This cover closes the back of a spraying drone's nose, between the front hood and the battery, and keeps spray off the wiring. Take the centre of the battery plug, at the level where the cover surrounds it, as datum; x points forward and z up. The plug is an oval of 50 × 92 mm, the long way across. It floats 1.5 mm. A rubber boot grips it, lies on the cover up to 9 mm beyond the plug, and keeps water out.

The battery's front face stands at x = −45, up to 168 mm either side. Its contact block, 104 mm wide, reaches x = 29 and comes down to z = 6. The hood's edge lies at x = 29, and steps forward to x = 51 within 68 mm of the centre. Two posts with M5 threads end at (19, ±150, 71), leaning 8° forward. The frame's top passes (−6, −37) and falls 8° forward. Behind it two beams, from 182 to 216 mm either side, rise forward at 17°; their tops pass (−10, −39). At the seam the hood is about 444 mm wide. Sun, chemicals and hosing are daily; 20,000 a year.

The cover carries no load, but it must follow the battery closely and match the hood. ASA keeps its colour and toughness in sun, and injection moulding gives the faceted shape in one shot with 2.5 mm walls.

A recess in the middle takes the battery's contact block. Its floor lies at the datum, 6 mm under the block, and has a 56 × 98 mm opening, 3 mm clear of the plug all round. The plug's float takes 1.5 mm of that. The other 1.5 mm is for the cover, which can sit 0.6 mm off centre on its screws, and for the position of its posts. With 0.5 mm all round, 1 mm less than the float, the plug would strike the cover before it lined up with the battery; 2 mm would leave only 0.5 mm beyond the float, less than the play on the screws. The boot reaches 6 mm past the opening's edge, and still laps the floor by 3 mm when plug and cover have used up all their room. The rest of the rear wall stands 5 mm ahead of the battery's face at the bottom and, with its draft, 8 mm at the top, and wraps back beside its flanks.

The front edge follows the hood's stepped seam with a 0.3 mm gap. Over the frame, the lower edge runs parallel to its top, 1.5 mm above it, so the cover can't rattle on the casting.

Two M5 screws hold it on the posts. Their holes are 6.2 mm, which allows for the position of two tall posts. The top lies flat on them, at the same 8° lean.

CAD program (CadQuery, mm):

```python
"""Nose rear cover. The datum, the plug's centre, lies at (283, 0, 700); x points forward and z up."""

from math import cos, radians, sin
import cadquery as cq

LEAN = 8  # the frame and its posts lean forward
FRONT_AT = (303, 0, 620)  # middle of the front cross frame
FRAME_H = 39
SOCKET_BOLTS = [(-22, 214), (55, 198), (-22, 150)]
SKIN, BLEND, NOSE_Y, SEAM_X, DECK_Z, RECESS_Z = 2.5, 6, 222, 312, 775, 700
NOSE_SPACER = 110
AERIAL_AT = (450, 135, 597)
CAMERA_AT = (497, 0, 751)
PLUG_X = 283
FRAME = cq.Location(FRONT_AT, (0, LEAN, 0))


def at(frame, *p):
    return (frame * cq.Location(p)).toTuple()[0]


def paired(points):
    """The points, then their images across y = 0 in reverse."""
    return [*points, *((p[0], -p[1], *p[2:]) for p in reversed(points) if p[1])]


def faceted(facets, wall=0, blend=0):
    """A block trimmed by facets (point, outward normal) and by their images on the right side; wall moves them all inward, blend rounds the outside's creases."""
    block = cq.Workplane("XY").box(2400, 2400, 2400)
    for (x, y, z), (a, b, c) in facets:
        for side in (1, -1) if b else (1,):
            normal = cq.Vector(a, side * b, c).normalized()
            point = cq.Vector(x, side * y, z) - normal * (blend or wall)
            block = block.cut(cq.Solid.makeCylinder(5000, 5000, point, normal))
    if blend:
        block = block.solids()
        block = block.union(block.shell(blend - wall))
    return block


NOSE_TOP = at(FRAME, 0, 0, FRAME_H + NOSE_SPACER + SKIN), (sin(radians(LEAN)), 0, cos(radians(LEAN)))
UNDERSIDE = (0.03, 0, -1)
NOSE_FACETS = [((350, NOSE_Y, 726), (0, 1, 0.03)), ((388, NOSE_Y, 726), (0.44, 0.9, 0.03)), NOSE_TOP, ((350, NOSE_Y, 726), (0, 0.68, 0.73)),
               ((385, 0, 760), (0.52, 0, 0.85)), ((381, NOSE_Y, 724), (0.5, 0.56, 0.66)), ((468, 182, 689), (0.83, 0.5, -0.18)), ((503, 0, 690), (1, 0, -0.1)),
               ((AERIAL_AT[0], 0, AERIAL_AT[2]), UNDERSIDE), ((281, 0, 772), (-0.77, 0, 0.64)), ((217, 0, 690), (-1, 0, 0.03))]
DECK_FACETS = [((0, 0, DECK_Z), (0, 0, 1)), ((CAMERA_AT[0] - 0.5, 0, 737), (1, 0, 0.03)), ((497, 80, 730), (0.04, 1, 0.05)), ((405, 70, DECK_Z), (0.02, 0.7, 0.7)),
               ((474, 0, DECK_Z), (0.35, 0, 0.94)), ((322, 0, DECK_Z), (-1, 0, 0.3)), ((0, 0, 700), (0, 0, -1))]
RECESS_FACETS = [((326, 0, RECESS_Z), (1, 0, -0.04)), ((300, 66, RECESS_Z), (0, 1, -0.2)), ((326, 48, RECESS_Z), (0.7, 0.7, -0.15)), ((0, 0, RECESS_Z), (0, 0, -1))]
BAY_FACETS = [((243, 0, 640), (1, 0, -0.03)), ((0, 176, 640), (0, 1, -0.03))]


def nose_body(wall):
    """The outside of the nose around this cover, or what lies a wall within it."""
    return (
        faceted(NOSE_FACETS, wall, BLEND)
        .union(faceted(DECK_FACETS, wall, BLEND))
        .cut(faceted(RECESS_FACETS, -wall))
        .cut(faceted(BAY_FACETS, -wall))
    )


def nose_relief():
    """What this cover leaves free for beams and frame."""
    rim = lambda x: at(FRAME, x, 0, FRAME_H + 1.5)[::2]
    outline = [(200, 540), (200, 641), rim(-32), rim(52), (385, 540)]
    return cq.Workplane("XZ").polyline(outline).close().extrude(400, both=True)


def behind_seam(gap):
    return (
        cq.Workplane("XY", origin=(0, 0, 500))
        .polyline(paired([(150, 300), (SEAM_X, 300), (SEAM_X, 92), (334, 68)]))
        .close()
        .offset2D(-gap, "intersection")
        .extrude(350)
    )


PLUG_ROOM = 3  # all round: the plug floats 1.5, and the cover has play on its posts

plug_hole = (
    cq.Workplane("XY", origin=(PLUG_X, 0, RECESS_Z - 4))
    .rect(50 + 2 * PLUG_ROOM, 92 + 2 * PLUG_ROOM)
    .extrude(5)
    .edges("|Z")
    .fillet(24 + PLUG_ROOM)
)

screw_x, screw_y, screw_z = at(FRAME, *SOCKET_BOLTS[2], FRAME_H + NOSE_SPACER + SKIN)
screw_holes = (
    cq.Workplane("XY", origin=(0, 0, screw_z - 5))
    .pushPoints(paired([(screw_x, screw_y)]))
    .circle(6.2 / 2)
    .extrude(7)
)

result = (
    nose_body(0)
    .cut(nose_body(SKIN))
    .intersect(behind_seam(0.3))
    .cut(nose_relief())
    .cut(plug_hole)
    .cut(screw_holes)
)
```
